We need the shaft that carries and drives a rear track wheel on a small tracked robot. Measure along its axis from the drive gear's inboard face, outward positive.

- Gear: 0 to 20, bore 25 mm, with a 6 mm keyway.
- Two 25 x 37 x 7 bearings in a fixed housing: 20 to 27 and 49 to 56.
- Lip seal for a 28 mm shaft: 57 to 61.
- Wheel: inner face of its web at 69, centre hole 28.25 mm, six 4.5 mm holes on a 41 mm circle, in a recess 56 mm across.
- A separate 12 mm shaft runs through the middle, in a 12 x 16 x 12 bush from -3.5 and a 12 x 21 x 5 bearing at 80 to 85.

Nothing may pass 85.5. Peak torque is 12 N m, and a landing puts 400 N on the wheel. It works in rain and grit. We build 300 a year.

Everything sits on one axis, so this is a turned piece. 7075-T6 keeps a hollow shaft light and strong.

The 25 mm seat takes gear and bearings from the inboard end. At 56 it steps up to 28 mm, which stops the outer bearing and runs under the seal. A 52 mm flange, 6.5 mm thick, carries the wheel on six M4 threads, and a 28 mm pilot centres it. A circlip groove just inboard of the gear holds the stack.

The seal's land needs a hard skin. Bare 7075 is too soft for a lip that runs in grit: it wears into a groove, and water reaches the bearings. So the 28 mm land from 56 to 62.5 is turned to 27.95 mm, hard-anodised 0.05 mm thick, which brings it back to 28 mm, and polished to Ra 0.2 to 0.8. All the rest is masked, bearing seats, M4 threads and key seat included: the coat would narrow the key seat by 0.05 mm and make the threads bind. The model below shows the land at its finished 28 mm.

A 6 x 6 x 16 key drives the shaft. At 12 N m it carries 12 / 0.0125 = 960 N, or 38 MPa on 10 x 2.5 mm of the gear's keyway. The tight spot is below it: 1 mm of metal remains over the bush, which backs it up. Outboard of the key the bore opens to 19.4 mm, which saves mass and clears the inner shaft.

The model, in build123d:

```python
"""Drive shaft. z runs outward along the axis; the gear's inboard face, the brief's zero, lies at z = 61."""

import math
from build123d import *

ADD = Mode.ADD
CUT = Mode.SUBTRACT
EDGE = 0.4  # lead-in on turned ends and shoulders
TIGHT = 0.01  # press of a bearing on its shaft and in its seat
WEB = (130, 134)
WHEEL_BOLT_R = 20.5
WHEEL_BEARINGS = (81, 110)
SHAFT_BEARING = 141
SHAFT_BORE = 15
SHAFT_BUSH = (16, 12)
GEAR_FACE = (61, 71)
KEY_L = 16


def lathe(outside, inside=(), grooves=()):
    """Outside and inside are rows of z, diameter, z, diameter, z ...; a pair of diameters is a cone. Grooves are (root, from, to)."""
    return {"outside": outside, "inside": inside, "grooves": grooves}


def wheel_shaft(driven):
    """The seal's land, z = 117 to 123.5, is 28 when finished: turned to 27.95, hard-anodised 0.05 thick and polished. All the rest is masked."""
    clip = GEAR_FACE[0] if driven else WHEEL_BEARINGS[0]
    return lathe([clip - 3.5, 25 + TIGHT, WHEEL_BEARINGS[1] + 7, 28, 123.5, 52, WEB[0], 28, SHAFT_BEARING + 5],
                 [clip - 3.5, SHAFT_BUSH[0] - 2 * TIGHT, clip - 3.5 + SHAFT_BUSH[1] + 0.5, SHAFT_BORE, 83 if driven else 92, 19.4, SHAFT_BEARING, 21 - TIGHT, SHAFT_BEARING + 5], [(23.9, clip - 1.3, clip)])


def polar(r, angle, centre=(0, 0)):
    return centre[0] + r * math.cos(math.radians(angle)), centre[1] + r * math.sin(math.radians(angle))


def ring(r, count, first=45, centre=(0, 0)):
    return [polar(r, first + k * 360 / count, centre) for k in range(count)]


def side_line(rows):
    """One side of a turned piece as (radius, z) corners."""
    line = []
    for z0, d, z1 in zip(rows[::2], rows[1::2], rows[2::2]):
        for d, z in zip(d if isinstance(d, tuple) else (d, d), (z0, z1)):
            line += [] if line and line[-1] == (d / 2, z) else [(d / 2, z)]
    return line


def turned_section(spec):
    """The half section, counter-clockwise, with its square outer corners chamfered."""
    outside = side_line(spec["outside"])
    corners = outside + (side_line(spec["inside"]) or [(0, outside[0][1]), (0, outside[-1][1])])[::-1]
    section = []
    for a, b, c in zip(corners[-1:] + corners, corners, corners[1:] + corners[:1]):
        before, after = Vector(*b) - Vector(*a), Vector(*c) - Vector(*b)
        if b[0] and before.normalized().cross(after.normalized()).Z > 0.99 and min(before.length, after.length) > 0.9:
            section += [tuple(Vector(*b) + way.normalized() * EDGE)[:2] for way in (-before, after)]
        else:
            section.append(b)
    return section


def polygon(corners, radius=0):
    with BuildSketch() as shape:
        with BuildLine():
            FilletPolyline(*corners, radius=radius, close=True) if radius else Polyline(*corners, close=True)
        make_face()
    return shape.sketch


def circles(d, spots=((0, 0),)):
    with BuildSketch() as shape:
        with Locations(*spots):
            Circle(d / 2)
    return shape.sketch


def wrap(*rounds):
    """The outline that a band takes round circles (x, y, radius), given counter-clockwise."""
    pairs = list(zip(rounds, rounds[1:] + rounds[:1]))
    normals = [math.degrees(math.atan2(b[1] - a[1], b[0] - a[0]) - math.acos((a[2] - b[2]) / math.dist(a[:2], b[:2]))) for a, b in pairs]
    with BuildSketch() as shape:
        with BuildLine():
            for k, (a, b) in enumerate(pairs):
                CenterArc(a[:2], a[2], normals[k - 1], (normals[k] - normals[k - 1]) % 360)
                Line(polar(a[2], normals[k], a), polar(b[2], normals[k], b))
        make_face()
    return shape.sketch


def pad(sketch, start, end, on=Plane.XY, mode=ADD):
    extrude(on.offset(min(start, end)) * sketch, abs(end - start), dir=on.z_dir, mode=mode)


def rod_z(d, z0, z1, spots=((0, 0),), mode=ADD):
    pad(circles(d, spots), z0, z1, mode=mode)


def spun(corners, at=Plane.XY, mode=ADD):
    revolve(at.location * Plane.XZ.location * polygon(corners), Axis(at.origin, at.z_dir), mode=mode)


def turned(spec):
    spun(turned_section(spec))
    for root, z0, z1 in spec["grooves"]:
        pad(circles(100) - circles(root), z0, z1, mode=CUT)


def key_outline(width, length, middle=0):
    reach = (length - width) / 2
    return wrap((0, middle - reach, width / 2), (0, middle + reach, width / 2))


def key_seat(middle, turn=0):
    pad(key_outline(6, KEY_L, middle), 9, 14, Plane.YZ.rotated((0, 0, turn)), CUT)  # DIN 6885 A 6 x 6 x 16


driven = True

with BuildPart() as shaft:
    turned(wheel_shaft(driven))
    rod_z(4, 123, WEB[0], ring(WHEEL_BOLT_R, 6, 0), CUT)
    if driven:
        key_seat(GEAR_FACE[1])

result = shaft.part
```
